Background: a bought hard case carries a monitor in its lid. This part covers the lid's inside round the screen. Heights are from the lid's rim plane, positions from the case's hinge edge and centre line.
- It lies on a ledge 5.3 mm below the rim, in an opening 491 x 392 mm with 24 mm corners; the edge away from the hinge steps in 14 mm over the middle 340 mm or so.
- Monitor: 226 x 164 mm, centred 208 mm up, its face 1.5 mm above the rim.
- A sunshade's hinge leaf, 240 x 18 mm, is taped on, centred 315 mm up, and needs a flat.
- A 4 mm lead comes through 168 mm left of centre, 28 mm up.
- Free depth behind the ledge: 50 mm.
- It comes off whole for monitor repairs, and must not drum or sag.
- 300 a year; no budget for a large injection mould.

A panel nearly half a metre wide, with no budget for a large mould, points to vacuum forming: one simple form, then a router for outline and openings. ABS sheet forms easily and takes tape well. It is 2.3 mm thick, so on the 5.3 mm ledge its face lies 3 mm below the rim.

The outline leaves half a millimetre all round. The monitor's window is 1 mm larger than the monitor, and a raised surround climbs 3.5 mm, so the screen stands only 1 mm proud of it. On each side of the screen a recess 10 mm deep stiffens what would otherwise be a large flat sheet. All these walls slope at 45 degrees, which lets the sheet off the form and avoids thin corners.

The strip above the screen stays flat for the hinge leaf. A 10 mm hole takes a grommet for the lead.

The part in CadQuery (millimetres):

```python
"""Lid panel."""

import cadquery as cq

CASE_W = 511
CASE_D = 412
CASE_R = 34
CASE_RECESS = (180, 14)
PANEL_Z = -3
PANEL_T = 2.3
PANEL_INSET = 10.5
MONITOR = (226, 164, 28)
MONITOR_Y = 208
MONITOR_RIM, WING_X, WING_Y, WING_DEPTH, PANEL_LEAD, GROMMET_D = (250, 188, 3.5), (130, 234), (120, 166, 292, 310), 10, (-168, 28), 10


def rounded(width, height, radius):
    return cq.Sketch().rect(width, height).vertices().fillet(radius)


def panel_form(sunk):
    """All that lies behind the panel's face, or behind a face this far under it."""
    z, lean = PANEL_Z - sunk, 0.414 * sunk
    body = (
        cq.Workplane("XY", origin=(0, CASE_D / 2, -30))
        .rect(CASE_W + 40, CASE_D + 40)
        .extrude(z + 30)
    )

    wide, high, rise = MONITOR_RIM
    sections = [
        rounded(wide - 2 * (lean + k), high - 2 * (lean + k), 12 - k - lean).moved(cq.Location((0, 0, k)))
        for k in (0, rise)
    ]
    rim = cq.Workplane("XY", origin=(0, MONITOR_Y, z)).placeSketch(*sections).loft(ruled=True)

    (x0, x1), (low, knee, shoulder, top) = WING_X, WING_Y
    points = [(x0, low), (x0 + 16, low), (x1, knee), (x1, top), (x0 + 24, top), (x0, shoulder)]
    mouth = cq.Wire.makePolygon([cq.Vector(x, y, z) for x, y in points], close=True)
    edge = [
        (mouth.offset2D(lean - k, "intersection")[0] if lean - k else mouth).moved(cq.Location((0, 0, -k)))
        for k in (0, WING_DEPTH)
    ]
    wing = cq.Workplane(obj=cq.Solid.makeLoft(edge, True))

    return body.union(rim).cut(wing).cut(wing.mirror("YZ"))


def panel_outline(z, height):
    """The case's outline, inset from its rim, as a solid."""
    x, low, high = CASE_W / 2 - PANEL_INSET, PANEL_INSET, CASE_D - PANEL_INSET
    notch, deep = CASE_RECESS
    notch += PANEL_INSET / 2.5
    side = [(x, low), (x, high), (notch, high), (notch - deep, high - deep)]
    return (
        cq.Workplane("XY", origin=(0, 0, z))
        .polyline(side + [(-px, py) for px, py in side[::-1]])
        .close()
        .extrude(height)
        .edges("|Z and (not (<X or >X))")
        .fillet(6)
        .edges("|Z and (<X or >X)")
        .fillet(CASE_R - PANEL_INSET)
    )


monitor_window = (
    cq.Workplane("XY", origin=(0, MONITOR_Y, -10))
    .rect(MONITOR[0] + 1, MONITOR[1] + 1)
    .extrude(20)
    .edges("|Z")
    .fillet(5)
)
grommet = cq.Workplane("XY", origin=(*PANEL_LEAD, -10)).circle(GROMMET_D / 2).extrude(20)

result = (
    panel_form(0)
    .cut(panel_form(PANEL_T))
    .intersect(panel_outline(-30, 40))
    .cut(monitor_window)
    .cut(grommet)
)
```
